A swivelling drive unit follows magnetic tape with a sensor at each end. Design the piece that holds one sensor.

Datum: the floor under the swivel's axis; x toward this end, y across, z up, in mm.

- The unit's box ends at x 154 and its top is at z 118. Its two side plates, centred at y ±91, have M5 threads in their end faces at z 67 and 103.
- Sensor: 22 (x) × 170 × 25, 0.18 kg, M4 threads in its top at y ±70. Its underside must be at z 21.
- Nothing near the sensor may disturb the tape's field.
- Loose screws and scraps on the floor must be pushed aside before they reach the sensor.
- A motor lies across the box, up to z 105. Its tail passes through a notch in one side plate and ends at y 116; the brake lever on its end reaches y 122. Dirt from above should be kept off the motor's outer part.
- The unit turns inside a bay whose nearest wall is 221 from the axis.
- 800 a year.

Steel would draw the tape's field, so this is 3 mm aluminium 5052, which also bends well. One laser-cut strip, 200 mm wide with a wider hood, does all the jobs with three bends.

From the top, a hood lies 5 mm above the box and reaches back to x 85.5 over the motor. If it stopped at y 100 like the rest of the strip, it would leave the last 16 mm of the motor's tail and the whole brake lever open to dirt, so the flat of the hood is widened to y 125 on that side, 3 mm past the lever. The wide part ends at x 148, 3 mm before the bend begins, so the bend needs no relief cut. The sheet then drops down the end face, where four 5.5 mm holes take the M5 screws. At z 46 it turns outward as a shelf, and the sensor hangs under it with its underside at 21. The last bend makes a lip 3 mm in front of the sensor. It ends at z 17.5, lower than the sensor, so it meets debris first.

The lip's outer corners are at x 188, y ±100, which is 213 mm from the axis and clears the bay's wall by 8 mm. The hood's wide corner is only 194 mm from the axis. The part is tumbled and anodised.

The model, in CadQuery:

```python
"""Sensor mount. Non-magnetic: a hood over the motor, the tape sensor's shelf, and a lip that sweeps debris away."""

import cadquery as cq

BOTH = (1, -1)
CLEAR = {3: 3.4, 4: 4.5, 5: 5.5, 6: 6.6, 8: 9, 10: 11, 12: 13}  # clearance drills
WHEEL_D = 150
AXLE_Z = WHEEL_D / 2
BOX_Y, BOX_T, BOX_L, BOX_H = 86, 10, 308, 86  # BOX_Y: the side plates' inner faces
BOX_OUT = BOX_Y + BOX_T
MOUNT_T = 3
TAPE_W = 22
TAPE_H = 25
TAPE_Z = 21
TAPE_X = BOX_L / 2 + 2 * MOUNT_T + TAPE_W / 2
MOUNT_SCREWS = (-8, 28)
TAPE_SCREWS = (-70, 70)


def folded(line, t, width, radius=None):
    """Sheet t thick along a middle line (x, z) with square bends; their inner radius is t unless it is given."""
    radius = radius or t
    corners = [cq.Vector(*p) for p in line]
    ways = [(b - a).normalized() for a, b in zip(corners, corners[1:])]
    lefts = [cq.Vector(-w.y, w.x) for w in ways]
    shifts = [lefts[0], *(a + b for a, b in zip(lefts, lefts[1:])), lefts[-1]]
    low = [p - s * (t / 2) for p, s in zip(corners, shifts)]
    high = [p + s * (t / 2) for p, s in zip(corners, shifts)]
    outline = [(p.x, p.y) for p in low + high[::-1]]
    sheet = cq.Workplane("XZ").polyline(outline).close().extrude(width / 2, both=True)
    for p, s, a, b in zip(corners[1:], shifts[1:], ways, ways[1:]):
        turn = a.cross(b).z
        inner = p + s * (turn * t / 2)
        outer = p - s * (turn * t / 2)
        for corner, r in ((inner, radius), (outer, radius + t)):
            sheet = sheet.edges("|Y").edges(cq.selectors.NearestToPointSelector((corner.x, 0, corner.y))).fillet(r)
    return sheet


BOX_TOP = AXLE_Z + BOX_H / 2
MOUNT_LINE = [(x + MOUNT_T / 2, z + MOUNT_T / 2) for x, z in
              [(84, BOX_TOP + 5), (BOX_L / 2, BOX_TOP + 5), (BOX_L / 2, TAPE_Z + TAPE_H), (TAPE_X + TAPE_W / 2 + MOUNT_T, TAPE_Z + TAPE_H), (TAPE_X + TAPE_W / 2 + MOUNT_T, 16)]]
MOUNT_SPOTS = [(s * (BOX_Y + BOX_T / 2), AXLE_Z + z) for s in BOTH for z in MOUNT_SCREWS]
MOUNT_W = 2 * BOX_OUT + 8
TAIL_X, TAIL_Y = BOX_L / 2 - 2 * MOUNT_T, 125  # the hood is wider over the motor's tail and brake lever, and ends there before the bend

tail = (
    cq.Workplane("XY", origin=(MOUNT_LINE[0][0], 0, BOX_TOP + 5))
    .box(TAIL_X - MOUNT_LINE[0][0], TAIL_Y, MOUNT_T, centered=False)
)
mount_holes = (
    cq.Workplane("YZ", origin=(BOX_L / 2, 0, 0))
    .pushPoints(MOUNT_SPOTS)
    .circle(CLEAR[5] / 2)
    .extrude(MOUNT_T)
)
tape_holes = (
    cq.Workplane("XY", origin=(0, 0, TAPE_Z + TAPE_H))
    .pushPoints([(TAPE_X, y) for y in TAPE_SCREWS])
    .circle(CLEAR[4] / 2)
    .extrude(MOUNT_T)
)

result = folded(MOUNT_LINE, MOUNT_T, MOUNT_W).union(tail).cut(mount_holes).cut(tape_holes)
```
